This is the main shell of a wired toy handset with two push buttons and two AA cells. It is open below, where a cap and a cell cover close it at z = 4.

- Datum: the middle of the head end, at the underside; x toward the tail, z up.
- Buttons: 6.6 mm across with an 8.6 mm flange, at (12, ±7.3).
- Cells: up to 14.5 by 50.5 mm, axes at y = ±7.7, z = 9.4, from x = 22. Only a cell's pip may touch the plus contact, at y = 7.7.
- Two switch leaves are screwed on at (3.4, ±7.3, 16.5). Contact bars lie across x = 17.9, with upper faces at z = 18 and 15.75.
- A strip spring stands at x = 76.
- Screws for cap and cover arrive at (11, 0, 12) and (79.8, 7.5, 8).
- The cover's latch, 4.2 mm wide, has a barb 1.2 mm wide on each side; the barbs catch at the tail at z = 9.
- A twin lead, 1 mm per core, leaves at the head.
- 50,000 a year, for children's hands.

Everything inside is laid in from below, so I hang all seats, studs, ribs and screw bosses from the ceiling, where one core can form them. The shell is ABS, 84 by 34 mm with 1.5 mm walls. Its top lies at z = 18.5 over the cells and steps up to z = 23.5 at the head, where the switch needs the room.

The buttons drop in from inside and their flanges trap them. A sleeve 1.8 mm deep under the top keeps them from cocking. Small studs locate the leaves and bars, so assembly needs no jig.

Ribs cradle the cells. Two shoulders stand 0.5 mm beyond the plus contact, so a flat cell end stops short of it and a pip gets through. Plus and minus signs are moulded in the bays.

The latch's window in the tail takes the mould's only slide. A chamfer inside the rim lets the latch ride in, and a notch at the head lets out the lead.

The part in FreeCAD (millimetres):

```python
"""Handset body. Open below; the contacts lie on its studs and seats."""

import math
import FreeCAD as App
import Part
from FreeCAD import Vector

DRAFT, FINE_DRAFT = 1, 0.6
LEAD_IN = 0.3
PILOT_D = 1.6
HAND_L, HAND_W, HAND_R, HAND_WALL, HAND_EDGE = 84, 34, 5, 1.5, 2
HAND_SEAM, HAND_BACK, HAND_HEAD = 4, 18.5, 23.5  # heights
STEP_X = 20
STEP_L = 5
BUTTON_X = 12
BUTTON_Y = 7.3
BUTTON_D = 6.6
BUTTON_GUIDE = 1.8  # a sleeve under the top keeps each button from cocking
BUTTON_FLANGE_D = 8.6
THUMB_W, THUMB_DEPTH = 9, 0.6
SILL_Z, LATCH_WINDOW_W, LATCH_WINDOW_H = 9, 7.2, 4.6
LATCH_W = 4.2
LATCH_PLAY = 0.2
RIM_LEAD, RIM_LEAD_H = 0.5, 2
CELL_L = 50.3
CELL_X = 22
CELL_Y = 7.7
CELL_Z = 9.4
CELL_BAY_D, CRADLE_XS = 14.5, (33, 61)  # the largest R6 cell
RIB_T, HEAD_WALL_X, TAIL_WALL_X = 1.2, 19.9, 76
HAND_BOSS_D = 4.2
CAP_SCREW, COVER_SCREW = (11, 0, 12), (79.8, 7.5, 8)  # where the two bosses meet
MARK_XS, MARK_L, MARK_W, MARK_H = (28.5, 65.5), 4.5, 0.9, 0.2  # plus and minus signs in the bays
GUARD_PROUD = 0.5  # two shoulders stand before the plus contact, so that only a cell's pip reaches it
CORE_D = 1
STUD_D = 1.4
STUD_H = 1.1
STUD_LEAD = 0.3
LEAF_T = 0.15
LEAF_HOLE_PITCH = 3.4
LEAF_X = 3.4
LEAF_Z = 16.5
LEAF_FLAT = 1.8
LEAF_RISE = 3
LEAF_BEND_R = 1
LEAF_SCREW_D, LEAF_SCREW_L, LEAF_SEAT = 1.4, 4, 3
CONTACT_T = 0.4
BAR_X = 17.9
CONTACT_NECK_W = 4
CONTACT_W = 6.8
CONTACT_BOTTOM = 5.4
POINT_D, REST_POINT_H, MAKE_POINT_H = 0.8, 0.4, 0.6  # the embossed points that the leaves touch
REST_L = 21
REST_STUDS = 4.4
MAKE_STUDS = 27
MAKE_SEAT_W = 3.4
SPRING_T = 0.2
SPRING_W = 28
TAIL_WALL_W, JAW_LAP, JAW_H, JAW_BOW, JAW_LEAD = 20.4, 1, 3, 0.15, 0.6


def tan(angle):
    return math.tan(math.radians(angle))


SIDES = (-1, 1)
LEAF_BEND_X = LEAF_X + LEAF_FLAT + LEAF_BEND_R * tan(LEAF_RISE / 2)
REST_Z = LEAF_Z + (BAR_X + POINT_D / 2 - LEAF_BEND_X) * tan(LEAF_RISE) + REST_POINT_H + CONTACT_T  # upper faces of the two bars
MAKE_Z = LEAF_Z - LEAF_T - MAKE_POINT_H  # a pressed leaf lies on the point under its button, which then bears the finger
HEAD_CEILING, BACK_CEILING = HAND_HEAD - HAND_WALL, HAND_BACK - HAND_WALL
TAIL_INSIDE = HAND_L - HAND_WALL


def block(x, y, z, length, width, height, draft=0):
    """A block that stands centred on (x, y) at height z and widens upward by the draft."""
    wires = []
    for rise in (0, height):
        a, b = length / 2 + rise * tan(draft), width / 2 + rise * tan(draft)
        corners = [(-a, -b), (a, -b), (a, b), (-a, b), (-a, -b)]
        wires.append(Part.makePolygon([Vector(x + dx, y + dy, z + rise) for dx, dy in corners]))
    return Part.makeLoft(wires, True, True)


def profile_prism(points, y, width):
    """A prism on a profile of points (x, z), from y over width."""
    corners = [Vector(px, y, pz) for px, pz in points]
    return Part.Face(Part.makePolygon(corners + corners[:1])).extrude(Vector(0, width, 0))


def cored_holes(spots, z, d, depth):
    """Drafted holes that open at height z and narrow upward over depth."""
    return [Part.makeCone(d / 2, d / 2 - depth * tan(FINE_DRAFT), depth, Vector(x, y, z)) for x, y in spots]


def handset_plan(inset, rise):
    """The drafted outline at a rise above the seam."""
    radius = HAND_R - inset - rise * tan(DRAFT)
    x1, x2, y = HAND_R, HAND_L - HAND_R, HAND_W / 2 - HAND_R
    arcs = [Part.makeCircle(radius, Vector(cx, cy, HAND_SEAM + rise), Vector(0, 0, 1), start, start + 90)
            for cx, cy, start in ((x2, y, 0), (x1, y, 90), (x1, -y, 180), (x2, -y, 270))]
    edges = []
    for i, arc in enumerate(arcs):
        following = arcs[(i + 1) % 4]
        edges += [arc, Part.makeLine(arc.valueAt(arc.LastParameter), following.valueAt(following.FirstParameter))]
    return Part.Wire(edges)


def handset_form(inset):
    """The body's outside (inset 0), or the room in it."""
    head, back, slope = HAND_HEAD - inset, HAND_BACK - inset, STEP_X - inset * tan(22.5)
    above = [(-1, head, 0), (slope, head, 3 - inset), (slope + STEP_L, back, 1 + inset), (HAND_L + 1, back, 0), (HAND_L + 1, 2 * HAND_HEAD, 0), (-1, 2 * HAND_HEAD, 0)]
    waste = profile_prism([corner[:2] for corner in above], -HAND_W, 2 * HAND_W)
    for x, z, radius in above:
        if radius:
            waste = waste.makeFillet(radius, [e for e in waste.Edges
                                              if abs(e.CenterOfMass.x - x) < 0.001 and abs(e.CenterOfMass.z - z) < 0.001])
    form = Part.makeLoft([handset_plan(inset, 0), handset_plan(inset, HAND_HEAD)], True, True).cut(waste)
    # The fillet runs on from the tail all round the top
    level = [e for e in form.Edges if abs(e.CenterOfMass.z - back) < 0.001]
    return form.makeFillet(HAND_EDGE - inset, [max(level, key=lambda e: e.CenterOfMass.x)])


def stud_places():
    """The studs that locate the leaves and the two bars."""
    places = [(LEAF_X, side * (BUTTON_Y + LEAF_HOLE_PITCH), LEAF_Z) for side in SIDES]
    return places + [(BAR_X, side * span / 2, z) for span, z in ((REST_STUDS, REST_Z), (MAKE_STUDS, MAKE_Z)) for side in SIDES]


def handset_fittings():
    """Walls, seats and bosses that hang in the body."""
    seats = [(LEAF_X - 0.5, side * y, LEAF_Z, length, width) for side in SIDES
             for y, length, width in ((BUTTON_Y, LEAF_SEAT + 1, LEAF_SEAT), (BUTTON_Y + LEAF_HOLE_PITCH, LEAF_SEAT, STUD_D + 0.2))]
    seats += [(BAR_X, 0, REST_Z, 2.2, REST_L - 2)] + [(BAR_X, side * (HAND_W - MAKE_SEAT_W - HAND_WALL) / 2, MAKE_Z, 2.2, MAKE_SEAT_W + HAND_WALL) for side in SIDES]
    walls = [(HEAD_WALL_X + RIB_T / 2, 0, HAND_SEAM + 0.5, RIB_T - 0.3, HAND_W), (TAIL_WALL_X + RIB_T / 2, 0, HAND_SEAM + 0.5, RIB_T - 0.3, TAIL_WALL_W)]
    walls += [(CELL_X + CELL_L / 2, 0, CELL_Z + 1, CELL_L - 16, RIB_T - 0.25)]
    walls += [((TAIL_WALL_X + HAND_L) / 2, side * COVER_SCREW[1], COVER_SCREW[2] + 1, HAND_L - TAIL_WALL_X - RIB_T, RIB_T - 0.25) for side in SIDES]
    guard = CELL_X + GUARD_PROUD - HEAD_WALL_X - RIB_T / 2
    walls += [(CELL_X + GUARD_PROUD - guard / 2, CELL_Y + side * (CONTACT_W + RIB_T + 0.2) / 2, CONTACT_BOTTOM, guard, RIB_T - 0.25) for side in SIDES]
    pieces = [block(x, y, z, length, width, HAND_HEAD - z, FINE_DRAFT) for x, y, z, length, width in seats + walls]
    pieces += [block(x, 0, CELL_Z + 1, RIB_T - 0.25, HAND_W, HAND_HEAD - CELL_Z, FINE_DRAFT) for x in CRADLE_XS]
    fittings = pieces[0].multiFuse(pieces[1:])
    fittings = fittings.cut([Part.makeCylinder(CELL_BAY_D / 2, CELL_L - 6, Vector(CELL_X + 3, side * CELL_Y, CELL_Z), Vector(1, 0, 0))
                             for side in SIDES])
    # The contacts' necks pass through the head wall
    fittings = fittings.cut([block(HEAD_WALL_X + RIB_T / 2, side * CELL_Y, HAND_SEAM, 2 * RIB_T, CONTACT_NECK_W + 0.8, REST_Z + 0.2 - HAND_SEAM, -FINE_DRAFT)
                             for side in SIDES])
    # The cell spring's bar is bowed between a straight seat on the tail wall and a jaw at each end, which has a lead-in
    pieces = [Part.makeBox(RIB_T / 2, TAIL_WALL_W, JAW_H + HAND_WALL, Vector(TAIL_WALL_X, -TAIL_WALL_W / 2, BACK_CEILING - JAW_H))]
    face, mouth = TAIL_WALL_X - SPRING_T + JAW_BOW, BACK_CEILING - JAW_H - 2 * JAW_LEAD
    jaw = [(face - RIB_T, HAND_BACK), (face - RIB_T, mouth), (face - JAW_LEAD, mouth), (face, BACK_CEILING - JAW_H), (face, HAND_BACK)]
    for side in SIDES:
        pieces.append(profile_prism(jaw, side * (SPRING_W / 2 - JAW_LAP), side * (HAND_W - SPRING_W)))
        pieces.append(block(face, side * (SPRING_W + HAND_WALL + 0.2) / 2, BACK_CEILING - JAW_H, RIB_T, HAND_WALL, JAW_H + HAND_WALL))
    # Each bay has a minus sign at one end and a plus sign at the other
    pieces += [block(x, side * CELL_Y, BACK_CEILING - MARK_H, MARK_W, MARK_L, HAND_WALL) for x in MARK_XS for side in SIDES]
    pieces += [block(x, y, BACK_CEILING - MARK_H, MARK_L, MARK_W, HAND_WALL) for x, y in ((MARK_XS[0], CELL_Y), (MARK_XS[1], -CELL_Y))]
    holes = []
    pilot = PILOT_D + 0.05
    for x, y, z in (CAP_SCREW, COVER_SCREW):
        pieces.append(Part.makeCone(HAND_BOSS_D / 2, HAND_BOSS_D / 2 + (HAND_HEAD - z) * tan(FINE_DRAFT), HAND_HEAD - z, Vector(x, y, z)))
        holes += cored_holes([(x, y)], z, pilot, (HEAD_CEILING if x < STEP_X else BACK_CEILING) - z - 0.5)
        holes.append(Part.makeCone(pilot / 2 + LEAD_IN, pilot / 2 - LEAD_IN * tan(FINE_DRAFT), LEAD_IN, Vector(x, y, z)))
    fittings = fittings.multiFuse(pieces)
    for hole in holes:
        fittings = fittings.cut(hole)
    return fittings.common(handset_form(HAND_WALL / 2)).removeSplitter()


def thumb_scoop():
    """The hollow down the tail."""
    radius = (THUMB_W ** 2 / 4 + THUMB_DEPTH ** 2) / (2 * THUMB_DEPTH)
    return Part.makeCone(radius, radius + HAND_HEAD * tan(DRAFT), HAND_HEAD, Vector(HAND_L - THUMB_DEPTH + radius, 0, HAND_SEAM))


def rim_lead():
    """The chamfer inside the rim, on which the barbs ride in."""
    return profile_prism([(TAIL_INSIDE - RIM_LEAD, HAND_SEAM), (TAIL_INSIDE + RIM_LEAD, HAND_SEAM), (TAIL_INSIDE - RIM_LEAD, HAND_SEAM + 2 * RIM_LEAD_H)],
                         -THUMB_W / 2, THUMB_W)


def latch_window():
    """The window in the tail and the slot under it."""
    x, depth = TAIL_INSIDE - HAND_WALL, 3 * HAND_WALL
    window = Part.makeBox(depth, LATCH_WINDOW_W, LATCH_WINDOW_H, Vector(x, -LATCH_WINDOW_W / 2, SILL_Z))
    window = window.makeFillet(1.2, [e for e in window.Edges
                                     if e.BoundBox.XLength > HAND_WALL and e.CenterOfMass.z > SILL_Z + LATCH_WINDOW_H / 2])
    slot_w = LATCH_W + 2 * LATCH_PLAY
    return window.fuse(Part.makeBox(depth, slot_w, SILL_Z, Vector(x, -slot_w / 2, 0)))


body = handset_form(0).cut(handset_form(HAND_WALL))
body = body.fuse(handset_fittings()).removeSplitter()
guide_h = HAND_WALL + BUTTON_GUIDE
body = body.multiFuse([Part.makeCylinder(BUTTON_FLANGE_D / 2, guide_h, Vector(BUTTON_X, side * BUTTON_Y, HAND_HEAD - guide_h)) for side in SIDES])
for side in SIDES:
    body = body.cut(Part.makeCylinder(BUTTON_D / 2 + 0.15, guide_h, Vector(BUTTON_X, side * BUTTON_Y, HAND_HEAD - guide_h)))
    body = body.cut(Part.makeCone(BUTTON_D / 2 + 0.55, BUTTON_D / 2 + 0.15, 0.4, Vector(BUTTON_X, side * BUTTON_Y, HAND_HEAD), Vector(0, 0, -1)))
body = body.cut(thumb_scoop())
body = body.cut(latch_window())
body = body.cut(rim_lead())
body = body.cut(block(0, 0, HAND_SEAM, 4 * HAND_WALL, 2 * CORE_D + 0.2, CORE_D))  # the lead's way out
body = body.cut(cored_holes([(LEAF_X, side * BUTTON_Y) for side in SIDES], LEAF_Z, 0.8 * LEAF_SCREW_D, LEAF_SCREW_L + 0.6))
studs = []
for x, y, z in stud_places():
    studs.append(Part.makeCylinder(STUD_D / 2, STUD_H - STUD_LEAD, Vector(x, y, z - STUD_H + STUD_LEAD)))
    studs.append(Part.makeCone(STUD_D / 2 - STUD_LEAD, STUD_D / 2, STUD_LEAD, Vector(x, y, z - STUD_H)))
body = body.multiFuse(studs).removeSplitter()

result = body
Part.show(result)
```
